This cap closes an 80 mm bore against 8 bar (4,021 N) and leads air both ways between a 12 mm duct in the barrel, 52 mm below the bore axis and sealed by a 2 mm O-ring in the barrel's end face, and a hollow spigot on the axis, pressed 12 mm deep into a 28 mm seat that opens 10 mm inside the bore. Measured from where the axis leaves the barrel (x out, y across, z up), it takes M12 screws into the barrel on a 104 mm square, users' M12 screws on a 72 mm square outside, spare G1/2 side ports at x 19, z 17, and an upright M14 × 1 needle at x 19, y -21.5 that throttles the chamber's exhaust on an 8 mm seat. A sealing band 22 mm wide, its top at z 48, ends at x 39.5 under a clamp plate at z 60.7 with M5 screws at x 33, y ±19, below a snap-in cover 57.7 mm wide; width is limited to 145 mm, and 600 are needed yearly.

The cap needs a thick, pressure-tight body with many drillings. A356 is gravity die cast, with 1.5° of draft, and machined where it mates. Pockets 30 mm deep in the inner face keep the walls more even.

A 79.8 mm boss, 10 mm long, centres the cap in the bore. Its groove leaves 2.4 mm for a 3 mm O-ring. The pressure puts about 1.0 kN on each of the four barrel screws, whose heads are sunk 16.5 mm so that the outer face stays clear.

Air from the duct enters an 11 mm drilling sloped at 28°, meets an upright drilling at x 19, and reaches the 18 mm throat behind the spigot. An R1/4 plug closes the upright drilling from below. An 8 mm bypass leads from the chamber to the needle, and the cross gallery takes the air from its seat back to the throat. The 58 mm channel on top holds clamp plate and cover.

The model, in CadQuery:

```python
"""Far cap."""

import math
import cadquery as cq

BORE = 80
SQUARE = 130
HALF = SQUARE / 2
LEAD_IN = 0.5
DRILL_POINT = 140
M5 = (5, 0.8, 4.2)
M12 = (12, 1.75, 10.2)
M14_FINE = (14, 1, 13)
G_HALF, G_QUARTER = (20.955, 1.814, 19), (13.157, 1.337, 11.8)  # ISO 228 pipe threads G1/2 and G1/4
SCREW_PITCH = 104
DUCT_Z = -52
BORE_LEAD_ANGLE = 30
COVER_THICK = 0.3
COVER_Z = HALF - COVER_THICK
CAP_THICK, CAP_DRAFT, CAST_STOCK = 45, 1.5, 1
CAP_HALF, CAP_TOP, CAP_CORNER = 62.5, 74.5, 10.5  # at the outer face
CAP_BOTTOM = -CAP_HALF
CAP_SHOULDER, CAP_CROWN, CAP_ROUND = 56, 60.5, 2.5
PAD_LENGTH, PAD_HALF, PAD_CORNER, PAD_ROUND = 38, 36.5, 13, 1
POCKET_IN, POCKET_OUT, POCKET_HIGH, POCKET_ARC, POCKET_DRAFT = 18, 53, 30, 121, 4
POCKET_DEEP, RIB_DEEP = 10, 1
MOUNT_PITCH = 72
MOUNT_THREAD, MOUNT_DRILL = 16, 21
SIDE_CORE = (52.5, 36, 13, 10)  # y, z, width and height of a pocket in the inner face
BOTTOM_CORE, TOP_CORE = (26.5, -52, 27, 12), (35.5, 52, 11, 12)
CORE_FLOOR, CORE_DRAFT, CORE_CORNER = 30, 2, 4
SPOT_FACE, SPOT_ROUND, HEAD_SEAT = (24, 4), 1.5, (19, 16.5)
SPOT_RELIEF = 14  # blunts the knife edges where a spot face breaks out
SCREW_HOLE = 13
PORT_X, PORT_Z = 19, 17
PORT_THREAD = 17
PORT_DRILL = 20
PLATE_THICK = 4
CHANNEL, STEM, STEP_Z, STEM_Z, CHANNEL_EDGE = 58, 24, COVER_Z - PLATE_THICK, 46.3, 1
CATCH_X, CATCH_LENGTH, CATCH_DEEP, CATCH_HIGH, CATCH_RADIUS = 31, 7, 0.6, 3, 8  # the cover snaps in here
BED_START, BED_END, BED_Z, BED_RIB = -1.5, 42, 38.4, 8  # bed of the sealing band
BOSS, BOSS_LENGTH = BORE - 0.2, 10  # centres the cap in the bore
BOSS_GROOVE = (75.2, 4)
GALLERY = 15
THROAT = 18
THROAT_Z = 4
THROAT_END = 22
DUCT_WAY, DUCT_SLOPE, DUCT_DEEP = 11, 28, 21  # steep enough to enter the upright drilling above its plug
RISER_THREAD = 13.5
RISER_Z = CAP_BOTTOM - (CAP_THICK - PORT_X) * math.tan(math.radians(CAP_DRAFT))
RISER_SPOT = (16, 1.4)
NEEDLE_Y = -21.5
NEEDLE_THREAD, NEEDLE_DRILL, NEEDLE_BORE, NEEDLE_DEEP, NEEDLE_SEAT = 13, 15, 12, 33.5, 8
NEEDLE_MOUTH = 12.9  # a lead-in under the thread takes the O-ring into the needle's bore
BYPASS, BYPASS_FROM, BYPASS_TO = 8, cq.Vector(-BOSS_LENGTH, -10, 27.5), cq.Vector(PORT_X, NEEDLE_Y, 31.7)  # from the chamber to the needle
SPIGOT_SEAT = (28, 12)
CLAMP_X = 33
CLAMP_Y = 19
CLAMP_THREAD = 10
CLAMP_DRILL = 13
SIDES = (1, -1)


def tan(degrees):
    return math.tan(math.radians(degrees))


def square(pitch):
    return [(a * pitch / 2, b * pitch / 2) for a in SIDES for b in SIDES]


def both_sides(points):
    """A half outline and its mirror image."""
    return [*points, *[(-u, v) for u, v in reversed(points)]]


def facing(origin, normal):
    return cq.Plane(origin=origin, normal=normal)


def placed(body, plane, points=((0, 0),)):
    """Copies of a body at points of a plane."""
    return cq.Workplane(plane).pushPoints(points).eachpoint(lambda loc: body.val().moved(loc), True)


def turned(points, axis=(0, 1)):
    """A round body: points are (radius, z) about Z, or (x, radius) about X."""
    return cq.Workplane("XZ").polyline(points).close().revolve(360, (0, 0, 0), (*axis, 0))


def drilled(d, depth, lead=0.0, point=DRILL_POINT):
    """A hole from z = 0 down, with its lead-in and the drill's point."""
    mouth = [(d / 2 + lead, 1), (d / 2 + lead, 0), (d / 2, -lead)] if lead else [(d / 2, 1)]
    return turned([(0, 1), *mouth, (d / 2, -depth), (0, -depth - d / 2 / tan(point / 2))])


def tapped(thread, length, depth, lead=0.0):
    return drilled(thread[0], length, lead, 180).union(drilled(thread[2], depth))


def slanted(d, depth):
    """A hole that enters its face askew, so it also reaches out above z = 0."""
    return drilled(d, depth, point=118).union(cq.Workplane("XY").circle(d / 2).extrude(d / 2))


def cap_pocket(deep, y0, y1, inset=0.0):
    """Part of the lens-shaped recess in a cap's outer face."""

    def high(y):
        return math.sqrt((POCKET_ARC - inset) ** 2 - y**2) + POCKET_HIGH - POCKET_ARC

    mid = (y0 + y1) / 2
    lens = (
        cq.Sketch()
        .segment((y1, -high(y1)), (y1, high(y1)))
        .arc((y1, high(y1)), (mid, high(mid)), (y0, high(y0)))
        .segment((y0, high(y0)), (y0, -high(y0)))
        .arc((y0, -high(y0)), (mid, -high(mid)), (y1, -high(y1)))
        .assemble()
        .vertices()
        .fillet(3)
    )
    plane = cq.Plane((CAP_THICK + CAST_STOCK, 0, 0), (0, 1, 0), (-1, 0, 0))
    return cq.Workplane(plane).placeSketch(lens).extrude(deep + CAST_STOCK, taper=POCKET_DRAFT)


def cap_block():
    """The cap's outside, which grows toward the barrel by the draft."""
    grow = CAP_THICK * tan(CAP_DRAFT)
    half, bottom, top, crown = CAP_HALF + grow, CAP_BOTTOM - grow, CAP_TOP + grow, CAP_CROWN + grow
    # The arcs leave the upright sides tangentially at the shoulder
    rise = top - CAP_SHOULDER
    radius = ((half - crown) ** 2 + rise**2) / (2 * (half - crown))
    angle = math.asin(rise / radius) / 2
    u, v = half - radius * (1 - math.cos(angle)), CAP_SHOULDER + radius * math.sin(angle)
    outline = (
        cq.Sketch()
        .arc((-crown, top), (-u, v), (-half, CAP_SHOULDER))
        .segment((-half, CAP_SHOULDER), (-half, bottom))
        .segment((-half, bottom), (half, bottom))
        .segment((half, bottom), (half, CAP_SHOULDER))
        .arc((half, CAP_SHOULDER), (u, v), (crown, top))
        .segment((crown, top), (-crown, top))
        .assemble()
        .vertices(">Y")
        .fillet(CAP_ROUND + grow)
        .reset()
        .vertices("<Y")
        .fillet(CAP_CORNER + grow)
    )
    return cq.Workplane("YZ").placeSketch(outline).extrude(CAP_THICK, taper=CAP_DRAFT)


def cap_pads():
    """The raised port faces on both sides, with their edges rounded."""
    tip = PAD_HALF - PAD_LENGTH * tan(CAP_DRAFT)
    return (
        cq.Workplane("XZ", origin=(0, HALF, 0))
        .polyline([(0, -PAD_HALF), (PAD_LENGTH, -tip), (PAD_LENGTH, tip), (0, PAD_HALF)])
        .close()
        .extrude(SQUARE)
        .edges("|Y and >X")
        .fillet(PAD_CORNER)
        .faces("<Y or >Y")
        .edges("not <X")
        .fillet(PAD_ROUND)
    )


def cap_recess():
    """Two pockets and the sunken rib between them."""
    pocket = cap_pocket(POCKET_DEEP, POCKET_IN, POCKET_OUT).faces("<X").edges().fillet(1.5)
    rib = cap_pocket(RIB_DEEP, -POCKET_IN - 8, POCKET_IN + 8, 0.15)
    return pocket.mirror("XZ", union=True).union(rib)


def cap_cores():
    """Pockets in the inner face, which keep the casting's walls even."""
    y, z, *size = SIDE_CORE
    cores = cq.Sketch()
    for y, z, *size in (SIDE_CORE, (y, -z, *size), BOTTOM_CORE, TOP_CORE):
        cores = cores.push([(y, z), (-y, z)]).rect(*size)
    cores = cores.reset().vertices().fillet(CORE_CORNER)
    return cq.Workplane("YZ", origin=(-CAST_STOCK, 0, 0)).placeSketch(cores).extrude(CORE_FLOOR + CAST_STOCK, taper=CORE_DRAFT)


def spot_face():
    return cq.Workplane("XY").circle(SPOT_FACE[0] / 2).extrude(-SPOT_FACE[1]).faces("<Z").edges().fillet(SPOT_ROUND)


def cap_common():
    """All that this cap shares with the feed cap at the cylinder's other end; both come from one die."""
    boss_mid = -BOSS_LENGTH / 2
    cap = cap_block().union(cap_pads()).cut(cap_recess())

    # Channel for the clamp plate and cover, with the bed of the sealing band and a catch on each side
    channel = (
        cq.Workplane("YZ")
        .polyline(both_sides([(STEM / 2, STEM_Z), (STEM / 2, STEP_Z), (CHANNEL / 2, STEP_Z), (CHANNEL / 2, CAP_TOP + 5)]))
        .close()
        .extrude(CAP_THICK)
    )
    cap = (
        cap.cut(channel)
        .edges()
        .filter(lambda e: abs(abs(e.Center().y) - CHANNEL / 2) < 0.01 and e.Center().z > CAP_TOP)
        .chamfer(CHANNEL_EDGE)
    )
    bed = (
        cq.Workplane("XY", origin=(0, 0, BOSS / 2))
        .rect(2 * BED_END, STEM)
        .extrude(STEM_Z - BOSS / 2)
        .edges("|Z")
        .fillet(BED_RIB / 2)
    )
    catches = (
        cq.Workplane("XY", origin=(CATCH_X, 0, STEP_Z))
        .rect(CATCH_LENGTH + 2 * CATCH_RADIUS, CHANNEL + 2 * CATCH_DEEP)
        .extrude(CATCH_HIGH)
        .edges("|Z")
        .fillet(CATCH_RADIUS)
    )
    cap = cap.cut(bed).cut(catches)

    # Boss with its O-ring groove
    boss = turned([(0, 0), (0, BOSS / 2), (boss_mid + BOSS_GROOVE[1] / 2, BOSS / 2), (boss_mid + BOSS_GROOVE[1] / 2, BOSS_GROOVE[0] / 2),
                   (boss_mid - BOSS_GROOVE[1] / 2, BOSS_GROOVE[0] / 2), (boss_mid - BOSS_GROOVE[1] / 2, BOSS / 2),
                   (LEAD_IN - BOSS_LENGTH, BOSS / 2), (-BOSS_LENGTH, BOSS / 2 - LEAD_IN), (-BOSS_LENGTH, 0)], (1, 0))
    cap = cap.union(boss).cut(cap_cores())

    # Two lanes in the bed take the band's lips
    lanes = (
        cq.Workplane("XY", origin=((BED_START + BED_END) / 2, 0, BED_Z))
        .pushPoints([(0, side * (STEM + BED_RIB) / 4) for side in SIDES])
        .slot2D(BED_END - BED_START, (STEM - BED_RIB) / 2)
        .extrude(BOSS / 2 - BED_Z)
    )
    cap = cap.cut(lanes)

    # Assembly screws and mounting threads
    outer = cq.Workplane("YZ", origin=(CAP_THICK, 0, 0))
    screws = square(SCREW_PITCH)
    cap = (
        cap.cut(placed(spot_face(), outer.plane, screws))
        .copyWorkplane(outer)
        .pushPoints(screws)
        .cboreHole(SCREW_HOLE, HEAD_SEAT[0], HEAD_SEAT[1], CAP_THICK)
    )
    # Where a spot face breaks out of the cap, at the sides and at the bottom
    reach = SPOT_FACE[0] / 2
    side_reliefs = (
        outer.pushPoints([(y + math.copysign(reach, y), z) for y, z in screws])
        .rect(SPOT_FACE[0], SPOT_RELIEF)
        .extrude(-SPOT_FACE[1])
    )
    bottom_reliefs = (
        cq.Workplane("YZ", origin=(CAP_THICK, 0, 0))
        .pushPoints([(y, z - reach) for y, z in screws if z < 0])
        .rect(SPOT_RELIEF, SPOT_FACE[0])
        .extrude(-SPOT_FACE[1])
    )
    cap = cap.cut(side_reliefs).cut(bottom_reliefs)
    cap = cap.cut(placed(tapped(M12, MOUNT_THREAD, MOUNT_DRILL), outer.plane, square(MOUNT_PITCH)))

    # Spigot seat, and the throat from it to the cross gallery
    cap = cap.cut(placed(drilled(*SPIGOT_SEAT, LEAD_IN, 180), facing((-BOSS_LENGTH, 0, 0), (-1, 0, 0))))
    cap = cap.cut(placed(drilled(THROAT, THROAT_END), facing((0, 0, THROAT_Z), (-1, 0, 0))))

    # Way from the duct
    cap = cap.cut(placed(slanted(DUCT_WAY, DUCT_DEEP), facing((0, 0, DUCT_Z), (-1, 0, -tan(DUCT_SLOPE)))))

    # Cushion bypass, needle bore and seat
    cap = cap.cut(placed(slanted(BYPASS, (BYPASS_TO - BYPASS_FROM).Length), facing(BYPASS_FROM, BYPASS_FROM - BYPASS_TO)))
    for tool in (
        tapped(M14_FINE, NEEDLE_THREAD, NEEDLE_DRILL),
        drilled(NEEDLE_BORE, NEEDLE_DEEP),
        drilled(NEEDLE_SEAT, STEP_Z - PORT_Z),
        drilled(NEEDLE_MOUTH, NEEDLE_DRILL, point=2 * BORE_LEAD_ANGLE),
    ):
        cap = cap.cut(tool.translate((PORT_X, NEEDLE_Y, STEP_Z)))
    clamps = [(CLAMP_X, side * CLAMP_Y) for side in SIDES]
    return cap.cut(placed(tapped(M5, CLAMP_THREAD, CLAMP_DRILL), facing((0, 0, STEP_Z), (0, 0, 1)), clamps))


def gallery(z):
    """A cross drilling with a G1/2 port at each end."""
    way = cq.Workplane("XZ", origin=(PORT_X, HALF, z)).circle(GALLERY / 2).extrude(SQUARE)
    for side in SIDES:
        way = way.union(placed(tapped(G_HALF, PORT_THREAD, PORT_DRILL, LEAD_IN), facing((PORT_X, side * HALF, z), (0, side, 0))))
    return way


def riser(z):
    """The upright drilling from the underside up to z, tapped G1/4 for its plug."""
    way = drilled(*RISER_SPOT, point=180).union(tapped(G_QUARTER, RISER_THREAD, z - RISER_Z))
    return placed(way, facing((PORT_X, 0, RISER_Z), (0, 0, -1)))


result = cap_common().cut(gallery(PORT_Z)).cut(riser(0))
```
